Closing the open base of a small servo case is this part's job, and it also keeps the control board in place. From the middle of the base, z up, it lies in a 30.4×13.1 mm recess whose ledge is at z=1.3; case screws with 2.5 mm heads, 0.5 high, seat at z=0.5 on (±14, ±5.4), right at the recess's corners. The board, 14.4×12.2 mm and centred on x=5.1, has its underside at z=6.6 and stops above it; a 12 mm motor with 10 mm flats across x ends at z=1.1 on x=−8.4, and a 5.5 mm wide notch for the rubber-wrapped lead must be shut at the +x end, out to x=16; 100,000 a year.

The case screws already pass the corners, so they can hold this part without fasteners of its own. Its corners are cut off through the screw centres, and each head bears half on the lid and half on the case. The corners are sunk to z = 0.5, so the heads end at z = 0.

It is a 1.2 mm plate moulded in PA6-GF30. Four 1 mm square posts rise to z = 6.45. They stop 0.15 mm short of the board, so the screws never clamp it.

The motor reaches below the plate's inner face, so a pocket 0.3 mm deep clears it by 0.1 mm and leaves 0.9 mm of plate. A tongue 5.4 mm wide runs out to the end wall and shuts the notch under the lead's rubber. The mould parts on the inner face, and the gate is on the tongue's tip.

The part in build123d (millimetres):

```python
"""Base lid."""

import math
from collections import namedtuple
from build123d import *

CASE_L = 32.3
SEAM_Z = 15.7
DRAFT = 0.5
DECK_Z = 14.4
LID_L = 30.3
LID_W = 13
LID_Z = 0.1
FLOOR_Z = 1.3
PLAY, RELIEF = 0.05, 0.1  # on each side of the tongue in its notch, and where faces must not rub
FLOAT = 0.15  # end play of the board, so that the case screws never clamp it
EAR_Z = 19.5
OUTPUT_X = 8.1
LAST_CENTRES, CENTRES = 9.3, 7.2
CENTRE_X = OUTPUT_X - LAST_CENTRES
MOTOR_X = CENTRE_X - CENTRES
MOTOR_D, MOTOR_FLATS, MOTOR_L = 12, 10, 12.5
RIB_T = 0.8
MOTOR_Z = DECK_Z - RIB_T
Screw = namedtuple("Screw", "d length head_d head_h point tip_d")
CASE_SCREW = Screw(1.4, 20, 2.5, 0.5, 0.5, 0.9)
SCREW_X = 14
SCREW_Y = 5.4
SCREW_SEAT_Z = 0.5
CLEAR_D = 1.5
BOARD_L = 14.4
BOARD_X, BOARD_Z = 5.1, 6.6
LEDGE_Y = 5
POST_SIZE = 1
LEAD_D = 1.3
GROMMET_WALL = 0.8
NOTCH_W = 3 * LEAD_D + 2 * GROMMET_WALL


def level(z):
    return Plane.XY.offset(z)


def lean(height):
    """What the draft takes from a width over that height."""
    return 2 * height * math.tan(math.radians(DRAFT))


def rod(d, z0, z1, at=((0, 0),), mode=Mode.ADD, taper=0):
    """Round bosses or holes in the part that is being built, from z0 to z1."""
    with BuildSketch(level(z0), mode=Mode.PRIVATE) as outline:
        with Locations(*at):
            Circle(d / 2)
    extrude(outline.sketch, amount=z1 - z0, taper=taper, mode=mode)


def flatted(d, flats, z):
    """A round with two flats, at height z."""
    with BuildSketch(level(z), mode=Mode.PRIVATE) as outline:
        Circle(d / 2)
        Rectangle(flats, 2 * d, mode=Mode.INTERSECT)
    return outline.sketch


CORNERS = [(i * SCREW_X, j * SCREW_Y) for i in (-1, 1) for j in (-1, 1)]
SEAM_L = CASE_L - lean(EAR_Z - SEAM_Z)


def corner_posts(r, z):
    """Four posts that reach r past the case screws and run out into the corners."""
    size = 4 * r
    with BuildSketch(level(z), mode=Mode.PRIVATE) as outline:
        with GridLocations(2 * (SCREW_X - r) + size, 2 * (SCREW_Y - r) + size, 2, 2):
            RectangleRounded(size, size, r)
    return outline.sketch


def lid_outline(grow, z):
    """Its corners are cut off through the case screws, whose heads bear half on the lid and half on the case."""
    with BuildSketch(level(z), mode=Mode.PRIVATE) as outline:
        Rectangle(LID_L, LID_W)
        chamfer(outline.vertices(), LID_L / 2 - SCREW_X + LID_W / 2 - SCREW_Y)
        offset(amount=grow)
    return outline.sketch


# Set into the case's base, on the ledge of its recess; the tongue shuts the lead's notch
with BuildPart() as lid:
    with BuildSketch(level(LID_Z)):
        add(lid_outline(0, 0))
        Rectangle((SEAM_L - lean(SEAM_Z)) / 2, NOTCH_W - 2 * PLAY, align=(Align.MIN, Align.CENTER))
    extrude(amount=FLOOR_Z - LID_Z)

    # Four posts keep the board on its ledges
    with BuildSketch(level(BOARD_Z - FLOAT)):
        with Locations((BOARD_X, 0)):
            with GridLocations(BOARD_L - POST_SIZE - 2 * FLOAT, 2 * LEDGE_Y + POST_SIZE, 2, 2):
                Rectangle(POST_SIZE, POST_SIZE)
    extrude(amount=FLOOR_Z + FLOAT - BOARD_Z, taper=-DRAFT)

    # Room for the motor's end, sunk corners for the screws' heads, and their holes
    end_z = MOTOR_Z - MOTOR_L - RELIEF
    extrude(Pos(MOTOR_X, 0, 0) * flatted(MOTOR_D + 2 * RELIEF, MOTOR_FLATS + 2 * RELIEF, end_z), amount=FLOOR_Z, mode=Mode.SUBTRACT)
    extrude(corner_posts(CASE_SCREW.head_d / 2 + RELIEF, 0), amount=SCREW_SEAT_Z, mode=Mode.SUBTRACT)
    rod(CLEAR_D, 0, FLOOR_Z, CORNERS, Mode.SUBTRACT)

result = lid.part
```
